- Carries a robot joint's output from its bearing to the next link.
- Datum: the end face of that link's socket; z points into the joint.
- Socket: 85 H7 bore, 100 mm outside. Eight M4 screws enter radially at z = −4.2, and a 4 mm key pin between two of them. An O-ring lies at the bottom, from z = −9.5 to −7.5.
- Bearing inner ring: 50 mm bore, face at z = 6, to be touched only inside 56 mm.
- Steel hub behind it, from z = 8.4: eight M5 threads on a 40 mm circle, and two 4 mm pins on the same circle, 135° apart.
- A fixed ring of 74 mm bore starts at z = 2.5.
- The joint's rubber seal is fixed too. Its lip rubs on the flange at z = 2, on a circle of about 98 mm.
- A cable in a 13.8 mm bush passes through the centre.
- Torque 100 N m at peak, 120 from the brake; tilting moment about 60 N m at rest.
- 800 a year.

The tilting moment has to get from a 56 mm bearing face to an 85 mm spigot within a few millimetres of height. The flange is turned from 7075-T6, drilled, and tapped round its spigot.

The centre is 9 mm thick. It stops 0.4 mm short of the hub, so the M5 screws clamp the bearing's inner ring and nothing else. At 4,500 N each they hold 8 × 4,500 × 0.15 × 0.0265 = 143 N m by friction, above the brake's 120. Two reamed holes take the pins as a back-up, and let the flange on one way only.

From the bearing face a cone runs out to the 2 mm collar, with a 3 mm radius at its foot, so there is no sharp notch on that side. About 3.7 mm is left where the web meets the spigot. The tilting moment passes just there, so the corner under it, between the web and the spigot's bore, has a 1 mm radius: a sharp one would be a notch at the thinnest place, and leave only 3.4 mm. The radius ends 0.2 mm short of the M4 threads. The spigot's ring is 8 mm thick for the M4 threads, and its stepped nose enters the O-ring.

The part in CadQuery (millimetres):

```python
"""Large output flange. The origin lies inside the joint, on its axis: the brief's z = 0 is z = -56 here, and z points the same way."""

import cadquery as cq

CENTRED = 0.005
SLIP = 0.02
EDGE, LEAD_IN = 0.3, 0.5
CLEARANCE = {2.5: 2.9, 3: 3.4, 4: 4.5, 5: 5.5, 6: 6.6, 8: 9}
HEAD_BORE = {2.5: (5, 2.7), 3: (5.9, 3.2), 4: (7.4, 4.2), 6: (10.5, 6.5)}  # where a wall or band leaves no more room: over a close hole, which keeps the head off its wall
seam_d, band, seam_screw, spigot = 100, 8, 4, 85
GLAND = (1.15, 2)
SPIGOT_NOSE = 1
SEAM_SCREWS = 8
COLLAR, PILOT = 2, 2
HAUNCH_INSET, HAUNCH_R = 4, 3  # the cone from an output flange's boss to its web: its foot from the roller bearing's outside, and the blend there
WEB_R = 1  # in the corner between the web's underside and the spigot's bore; it ends 0.2 short of the M4 threads
BUSH_COLLAR = 0.6

seat = -56  # the output face
lip = 3.5
hub_circle = 40
hub_screw = (5, 16, 8)  # thread, length, count
hub_pin = (4, 20, 135)  # diameter, radius, angle of the second
roller_bore, roller_d = 50, 80
tube = (13, 15, 16)  # bore, outside, the shaft's bore round it

web = seat - 1
ring0 = seat + COLLAR + 0.5
roller0 = ring0 + lip
pilot1 = roller0 + PILOT
race_r = roller_bore / 2 + 3


def socket_depth():
    """To the ledge on which the O-ring lies."""
    return band - LEAD_IN + GLAND[1]


def spigot_end(z, bore):
    """A spigot's corners, from its bore to the butt face at z. The O-ring is laid in the socket and the nose enters it, so it is never dragged over a hole."""
    r, nose = spigot / 2 - CENTRED, spigot / 2 - GLAND[0]
    step, tip = z - socket_depth() + GLAND[1], z - socket_depth() - SPIGOT_NOSE
    return [
        (bore / 2, tip + LEAD_IN), (bore / 2 + LEAD_IN, tip),
        (nose - LEAD_IN, tip), (nose, tip + SPIGOT_NOSE), (nose, step),
        (r - EDGE, step), (r, step + EDGE), (r, z),
        (seam_d / 2 - EDGE, z), (seam_d / 2, z + EDGE),
    ]


pilot, cable, rim = roller_bore / 2 - SLIP, tube[0] / 2 + 0.5, spigot / 2 - 2 * seam_screw
haunch = roller_d / 2 - HAUNCH_INSET

flange_outline = [
    *spigot_end(seat, 2 * rim),
    (seam_d / 2, seat + COLLAR - EDGE), (seam_d / 2 - EDGE, seat + COLLAR),
    (haunch, seat + COLLAR), (race_r, roller0), (pilot, roller0),
    (pilot, pilot1 - EDGE), (pilot - EDGE, pilot1),
    (cable + 1.2, pilot1), (cable + 1.2, pilot1 - BUSH_COLLAR), (cable, pilot1 - BUSH_COLLAR),
    (cable, web + 1.5), (cable + 1.5, web), (rim, web),
]

part = cq.Workplane("XZ").polyline(flange_outline).close().revolve(360, (0, 0, 0), (0, 1, 0))
part = (
    part.edges("%CIRCLE")
    .filter(lambda e: abs(e.radius() - haunch) < 0.01 and abs(e.Center().z - seat - COLLAR) < 0.01)
    .fillet(HAUNCH_R)
)
part = (
    part.edges("%CIRCLE")
    .filter(lambda e: abs(e.radius() - rim) < 0.01 and abs(e.Center().z - web) < 0.01)
    .fillet(WEB_R)
)

top = cq.Workplane("XY", origin=(0, 0, pilot1))
part = (
    part.copyWorkplane(top)
    .polarArray(hub_circle / 2, 180 / hub_screw[2], 360, hub_screw[2])
    .hole(CLEARANCE[hub_screw[0]])
)

# Two pins back the clamped ring's friction between hub and flange. They are not opposite, so the flange fits one way only.
pin_d, pin_r, second = hub_pin
for angle in (0, second):
    part = part.copyWorkplane(top).polarArray(pin_r, angle, 360, 1).hole(pin_d + SLIP)

# The seam's screw holes round the spigot, and the key's hole at angle 0
screw_z = seat + HEAD_BORE[seam_screw][0] / 2 + 0.1 - band
spigot_hole = (
    cq.Workplane("YZ", origin=(rim - 0.3, 0, screw_z))
    .circle(seam_screw / 2)
    .extrude(spigot / 2 - rim + 0.3 + EDGE)
)
for angle in [0] + [(180 + 360 * k) / SEAM_SCREWS for k in range(SEAM_SCREWS)]:
    part = part.cut(spigot_hole.rotate((0, 0, 0), (0, 0, 1), angle))

result = part
```
